- Upright of a two-stage lifting mast; one stands at each side. The moving stage rolls up and down inside it.
- Heights count from the rail's foot, which stands on a steel floor plate. Depths count from the moving stage's side face.
- Two rollers, 88.5 in diameter, fill depths 10 to 38. Their axes are at 63 and 483 when lowered and rise by 1,420.
- A plastic pad on each roller's axis ends at depth 45.7 and needs a smooth track with 0.3 play.
- Keep at least 3 clear of the moving stage's face. Top no higher than 2,000.
- With full load the rollers press fore and aft, in opposite directions, with 15.4 kN each.
- 400 a year, dry indoor use.

Two rollers 420 mm apart with 15.4 kN each put 6.5 kN m into the rail. They also need two facing tracks, and the pad needs a third. A rolled mast channel offers all three as it comes from the mill, so the rail is only sawn to length.

The section is 117 by 56 with 14 mm walls. The flanges are 89 apart, which leaves the rollers 0.5 mm of play. Their inner depth of 42 mm puts the web at 46, 0.3 beyond the pad, and the tips 4 mm clear of the moving stage.

The modulus is 85.6 cm³, so the bending stress is 76 MPa. The flanges are worked harder. A roller presses 22 mm from the web; spread at 45 degrees over 44 mm of rail, its 15.4 kN bend the 14 mm flange with 236 MPa. Both stresses together come to 282 MPa at the flange's outer face. S355 yields at 355, so the load may rise by a quarter on rough floors.

At 1,963 long, the rail ends 60 mm above the upper roller's highest axis. The roller's radius is 44, so it never leaves its track.

The part in CadQuery (millimetres):

```python
"""Outer rail. z counts from its foot; x counts from the web's back, at depth 60, toward the moving stage, so depth is 60 - x."""

import cadquery as cq

FLOOR_Z, FLOOR_T = 75, 12
FLOOR_TOP = FLOOR_Z + FLOOR_T
MAST_TOP = 2050
RAIL = (56, 117)
RAIL_WALL = 14
size = RAIL
wall = RAIL_WALL
length = MAST_TOP - FLOOR_TOP

result = (
    cq.Workplane("XY")
    .box(size[0], size[1], length, centered=(False, True, False))
    .cut(
        cq.Workplane("XY")
        .box(size[0], size[1] - 2 * wall, length, centered=(False, True, False))
        .translate((wall, 0, 0))
    )
)
```
